Hold two battery packs and the power electronics inside a drone's wing. In mm: x from the centreline (left positive), y aft from the spinner's tip, z up from the wing's chord plane.

- Packs: 73 × 87 × 22.4, 310 g, centred at (±43, 138), tops at z 13.2 under 2 mm pads, two to a pack, 66 × 9 at y 121 and 155; one 20 mm strap each. Landing inverted presses each upward with 160 N.
- Loading from below: skin opening x ±84, y 104 to 213; its hatch takes M2 screws at (±50, 207).
- Upper skin, inside: about z 20 to 24, falling to 15 at the front corners. Lower skin, inside: about z −12 to −13 round the opening, rising to −10 at its front corners. Keel: 4 thick on the centreline, top at 15.1 as far as y 186. Spar face: y 225.
- Power board: back at z 15.1, 2.2 mm tapping screws from below at (−76, 205), (−44.5, 192.5), (−26.5, 206).
- Motor controller: 38 × 17, taped up against z 15.2 at (61.5, 196.5).
- Socket, 8.2 × 15.6, facing down at (35, 197), its back at z 13.5.

Leads leave at both sides. 100 a year.

The landing load settles the structure. A thin deck alone would bend under 160 N from each pack, so 1.6 mm webs stand on it and reach the upper skin, which lies on the ground at that moment. The deck itself is 1.2 mm thick, with its underside at z 15.2: on the keel, and right for the pads.

Deck, webs, posts and curved flanges come out as one piece in sintered PA12, where separate parts would each need placing and bonding.

Each strap hangs over two bars, 7 × 2.4 mm. The deck is open between them, so a finger can pull the strap through, and sloping guides turn its end over the bars. Behind the packs are a seat for the controller, a box round the socket and three drilled posts for the board.

Side walls 1.2 mm thick join the skins, with openings for leads. Below, a flange bonds to the skin and leaves the hatch a ledge, 2 mm at the sides and 4 mm at the rear, with two posts for M2 inserts.

CAD program (CadQuery, mm):

```python
"""Battery tray."""

import math
import cadquery as cq

SPAN = 810
FIN_T = 2
HALF = SPAN / 2 - FIN_T
APEX, SWEEP = 51, 0.32                          # leading edge: y on the centreline, and its run aft for each mm of span
HINGE_Y, HINGE_TOP, HINGE_LOW = 376, 2, -7.3
HINGE_Z, HINGE_R = (HINGE_TOP + HINGE_LOW) / 2, (HINGE_TOP - HINGE_LOW) / 2
CROWN = (58, 32)                                # fullness of the upper surface at root and tip
BELLY = (46, 24)                                # fullness of the lower surface at root and tip
SKIN = 1.0
GLUE = 0.08
WALL = 1.2
LEAD_IN = 0.3
INSIDE, LEDGE = SKIN + GLUE, 2.3                # depths under the surface of what is bonded in, and of its inner face
GUARD_X = (43, 365)
SPAR_Y = 225
COWL_END = 104
BAY_X, BATTERY_Y = 84, (COWL_END + 0.2, 213)
BATTERY_SCREWS = [(50, 207), (-50, 207)]
PACK = (73, 87, 22.4)
PACK_X = 43
PACK_Y = 138
DECK_Z = 15.2
DECK_Y = (114, 186)
STRAP_W = 20
BAR_W = 7
BAR_Z = (14.6, 17)
STRAP_SLOT = 3
TRAY_X = 82
TRAY_FRONT = 106.5
DRIVER = (38, 17, 6)
DRIVER_AT = (61.5, 196.5, DECK_Z)
BOARD_T = 1.6
POWER_AT = (-42, 205.5, 15.1)
POWER_HOLES = [(-34, 0.5), (-2.5, 13), (15.5, -0.5)]
XT60 = (8.2, 15.6, 16)
XT60_PIN = 3.6
XT60_AT = (35, 197)
X, Z = cq.Vector(1, 0, 0), cq.Vector(0, 0, 1)
HANDS = (1, -1)


def polar(r, degrees):
    return r * math.cos(math.radians(degrees)), r * math.sin(math.radians(degrees))


def block(x0, x1, y0, y1, z0, z1):
    corner = (min(x0, x1), min(y0, y1), min(z0, z1))
    return cq.Workplane("XY", origin=corner).box(abs(x1 - x0), abs(y1 - y0), abs(z1 - z0), centered=False)


def rod(start, along, d, length):
    return cq.Workplane(obj=cq.Solid.makeCylinder(d / 2, length, cq.Vector(start), along))


def bore(start, along, d, length):
    """A hole with a lead-in at its mouth."""
    mouth = cq.Solid.makeCone(d / 2 + LEAD_IN, d / 2 - LEAD_IN, 2 * LEAD_IN, start, along)
    return rod(start, along, d, length).union(cq.Workplane(obj=mouth))


def lead(x):
    return APEX + SWEEP * abs(x)


def contour(x, u, side, inset=0):
    """A point of the reflexed section, upper (side 1) or lower (-1); u squared is its share of the way from nose to hinge."""
    root, tip = CROWN if side > 0 else BELLY
    depth, nose = root + (tip - root) * abs(x) / HALF, lead(x)

    def point(u):
        s = u * u
        camber = 1 + 0.8 * s - 1.3 * s * s if side > 0 else 1 - 0.75 * s
        half = side * (depth * u * (1 - s) * camber + HINGE_R * s)
        return cq.Vector(x, nose + (HINGE_Y - nose) * s, HINGE_Z * s + half)

    way = (point(u + 1e-4) - point(u - 1e-4)).normalized()
    return point(u) + cq.Vector(0, way.z, -way.y) * (side * inset)


def surface(x, y, side, inset=0):
    """Height of the upper or lower surface, or of the layer that lies inset under it."""
    low, high = 0.02, 1.05
    for _ in range(30):
        u = (low + high) / 2
        low, high = (u, high) if contour(x, u, side, inset).y < y else (low, u)
    return contour(x, u, side, inset).z


def curve(x, side, inset, start):
    steps = [start + (1 - start) * k / 14 for k in range(15)]
    return cq.Edge.makeSpline([contour(x, u, side, inset) for u in steps], parameters=steps)


def closed(first, second):
    """Two curves from nose to tail, joined at the nose and at the tail."""
    edges = [first, cq.Edge.makeLine(first.endPoint(), second.endPoint()), second]
    if (first.startPoint() - second.startPoint()).Length > 1e-6:
        edges.append(cq.Edge.makeLine(second.startPoint(), first.startPoint()))
    return cq.Wire.assembleEdges(edges)


STATIONS = (-GUARD_X[1] - 1, 0, GUARD_X[1] + 1)


def wing(inset):
    sections = [closed(*(curve(x, side, inset, 0) for side in (1, -1))) for x in STATIONS]
    return cq.Workplane(obj=cq.Solid.makeLoft(sections, True))


def beyond(inset, side):
    """All that lies further in than that layer of one surface."""
    def outline(x):
        edge = curve(x, side, inset, 0.12)
        ends = [cq.Vector(x, end.y, -side * 50) for end in (edge.startPoint(), edge.endPoint())]
        return closed(edge, cq.Edge.makeLine(*ends))
    return cq.Workplane(obj=cq.Solid.makeLoft([outline(x) for x in STATIONS], True))


def head_level(x, y, side):
    return side * min(side * surface(x + dx, y + dy, side) for dx, dy in (polar(2.3, a) for a in range(0, 360, 90)))


def seat_level(x, y, side):
    return head_level(x, y, side) - side * 2.8


def power_point(x, y, height=0):
    """A place on the power board, which hangs face down behind the deck."""
    return cq.Vector(POWER_AT[0] + x, POWER_AT[1] - y, POWER_AT[2] - BOARD_T - height)


rear, deck, (x, y), (thick, wide, _) = SPAR_Y - GLUE, DECK_Z + WALL, XT60_AT, XT60
posts, face = [power_point(*hole, -BOARD_T) for hole in POWER_HOLES], power_point(0, 0).z
strap_front, strap_rear = (PACK_Y + way * (STRAP_W / 2 + 1.4) for way in (-1, 1))
near, far = (PACK_X + way * (PACK[0] / 2 - 0.1) for way in (-1, 1))

webs = [block(-TRAY_X - 0.5, TRAY_X + 0.5, at - 0.8, at + 0.8, DECK_Z, 40)
        for at in (PACK_Y - STRAP_W / 2 - 2.2, PACK_Y + STRAP_W / 2 + 2.2, DECK_Y[1] - 0.8)]
webs.append(block(-0.8, 0.8, *DECK_Y, DECK_Z, 40))
for post in posts:
    webs.append(block(post.x - 1.5, post.x + 1.5, DECK_Y[1] - 1, posts[2].y, DECK_Z + 2, 40).union(rod(post, Z, 5.5, 20)))
webs += [
    block(-TRAY_X - 0.5, posts[2].x, posts[2].y - 1.5, posts[2].y + 0.5, DECK_Z + 2, 40),
    block(x - thick / 2 - 1.4, x + thick / 2 + 1.4, y - wide / 2 - 1.4, y + wide / 2 + 1.4, 0.5, 40),
    block(x - 3, x + 3, DECK_Y[1] - 1, y, DECK_Z, 40),
]
guides = [[(0, deck - 0.5), (STRAP_SLOT, deck - 0.5), (STRAP_SLOT, deck + 2.5), (STRAP_SLOT + 10, deck + 12.5), (0, deck + 12.5)],
          [(TRAY_X, deck + 0.6), (TRAY_X + 0.5, deck + 0.6), (TRAY_X + 0.5, deck + 8.6), (TRAY_X - 8, deck + 8.6)]]      # they turn the strap's end over the bars
for hand in HANDS:
    for guide in guides:
        webs.append(
            cq.Workplane("XZ", origin=(0, strap_front - 0.5, 0))
            .polyline([(hand * px, pz) for px, pz in guide])
            .close()
            .extrude(-(strap_rear - strap_front + 1))
        )

body = wing(INSIDE)
hollow = beyond(LEDGE, -1)
for hand in HANDS:
    hollow = hollow.cut(block(hand * TRAY_X, hand * (TRAY_X + WALL), 90, 230, -60, 60))

part = (
    body.intersect(block(-BAY_X - 3, BAY_X + 3, TRAY_FRONT, rear, -60, 60))
    .cut(block(-TRAY_X, TRAY_X, 90, BATTERY_Y[1] - 4, -60, 60))
    .cut(hollow)
    .union(block(-TRAY_X - 0.5, TRAY_X + 0.5, *DECK_Y, DECK_Z, deck))
    .union(block(x, TRAY_X + 0.5, DECK_Y[1] - 1, DRIVER_AT[1] + DRIVER[1] / 2, DECK_Z, deck))   # the motor controller's seat
)

for hand in HANDS:
    opening = block(hand * (PACK_X - 30), hand * (PACK_X + 30), PACK_Y + 23, DECK_Y[1] - 6, DECK_Z, deck)
    part = part.cut(opening.edges("|Z").fillet(4))
    part = part.cut(block(hand * STRAP_SLOT, hand * TRAY_X, strap_front, strap_rear, DECK_Z, deck))
    for x0, x1 in ((near, near + BAR_W), (far - BAR_W, far)):
        bar = block(hand * x0, hand * x1, strap_front - 1.5, strap_rear + 1.5, *BAR_Z)
        part = part.union(bar.edges("|Y").fillet(1.1))
    for window in (135, 156):
        part = part.cut(rod((hand * (TRAY_X - 1), window, 1), X * hand, 16, 4))
    part = part.cut(block(hand * (TRAY_X - 1), hand * (TRAY_X + 2), 189, 223, -7, 10))

for web in webs:
    part = part.union(body.intersect(web))
for post in posts:
    part = part.cut(rod(post, Z, 1.7, 12))

part = (
    part.cut(block(x - thick / 2 - 0.1, x + thick / 2 + 0.1, y - wide / 2 - 0.1, y + wide / 2 + 0.1, 0, face))   # the left pack's socket
    .cut(block(x - thick, x + thick / 2 - 1, y - wide / 2 + 1, y + wide / 2 - 1, face, face + 6))
    .cut(block(x - thick, x, y - XT60_PIN - 1.8, y + XT60_PIN + 1.8, 0, face))        # it slides in with its leads on
)

lining = beyond(INSIDE + 0.3, -1)
for x, y in BATTERY_SCREWS:
    part = part.union(lining.intersect(block(x - 1, x + 1, y + 3, rear - 2, -20, seat_level(x, y, -1) + 3)))
for x, y in BATTERY_SCREWS:
    seat = cq.Vector(x, y, seat_level(x, y, -1))
    part = (
        part.union(lining.intersect(rod(seat + Z * 5, Z * -1, 9.4, 14)))
        .cut(rod(seat, Z * -1, 7.2, 10))
        .cut(bore(seat, Z, 3, 5.5))                                           # M2 heat-set insert
    )

result = part
```
